Customers bolt a small radar to the front and the rear of a spraying drone. We supply the mounting plate: two a machine, 2,000 a year.

Datum: the middle of the plate's lower edge, X across and Y up.

It lies on two plastic clamps, which take 2.9 mm tapping screws at X ±36, at Y 5.5 and Y 46. The radar fastens with M3 screws at X ±20, Y 9.5 and at X ±23, Y 66. It weighs up to 0.3 kg, and a hard landing triples that. Above Y 55 keep within X ±32.

It hangs in the open, in spray and mud.

Nothing here needs a third dimension. A flat sheet carries 0.3 x 9.81 x 3 = 9 N, with the upper radar screws only 20 mm above the upper clamp screws. So it is 2 mm 5052-H32, which resists corrosion well, laser cut, tumbled and painted. No tool is needed.

The outline follows the two hole patterns. It is 84 mm wide up to Y 51, to cover the clamps, and then steps in to 56 mm up to Y 71 for the radar's upper screws. Corners have a 3 mm radius. All eight holes are 3.2 mm, which suits both kinds of screw and leaves some room for alignment.

A window of 36 x 44 mm in the middle takes out about 8 g and leaves a closed frame round the screws.

The model, in build123d:

```python
"""Radar plate."""

from build123d import *

RADAR_X = 36
PLATE_T = 2
PLATE_SCREWS = (5.5, 46)


def outline(points, plane=Plane.XY, inset=0):
    """A polygon as a sketch; a third number at a corner is its radius."""
    flat = [p[:2] for p in points]
    if sum(a[0] * b[1] - a[1] * b[0] for a, b in zip(flat, flat[1:] + flat[:1])) < 0:
        flat.reverse()
    with BuildSketch(plane) as shape:
        Polygon(*flat, align=None)
        for x, y, r in (p for p in points if len(p) == 3):
            fillet(shape.vertices().sort_by_distance((x, y, 0))[0], r)
        if inset:
            offset(amount=-inset, kind=Kind.INTERSECTION)
    return shape.sketch


def both(half):
    """A symmetric outline from its half."""
    return [*half, *((-p[0], *p[1:]) for p in reversed(half))]


def span(x0, x1, y0, y1, r=0):
    return [(x, y, r) if r else (x, y) for x, y in ((x0, y0), (x1, y0), (x1, y1), (x0, y1))]


def plate(points, thickness, holes, windows=()):
    """A flat piece with round holes (x, y, d)."""
    with BuildPart() as part:
        with BuildSketch():
            add(outline(points))
            for window in windows:
                add(outline(window), mode=Mode.SUBTRACT)
            for x, y, d in holes:
                with Locations((x, y)):
                    Circle(d / 2, mode=Mode.SUBTRACT)
        extrude(amount=thickness)
    return part.part


holes = both([(RADAR_X, PLATE_SCREWS[0], 3.2), (RADAR_X, PLATE_SCREWS[1], 3.2), (23, 66, 3.2), (20, 9.5, 3.2)])

result = plate(both([(42, 0, 3), (42, 51, 3), (28, 53, 3), (28, 71, 3)]), PLATE_T, holes, [span(-18, 18, 17, 61, 3)])
```
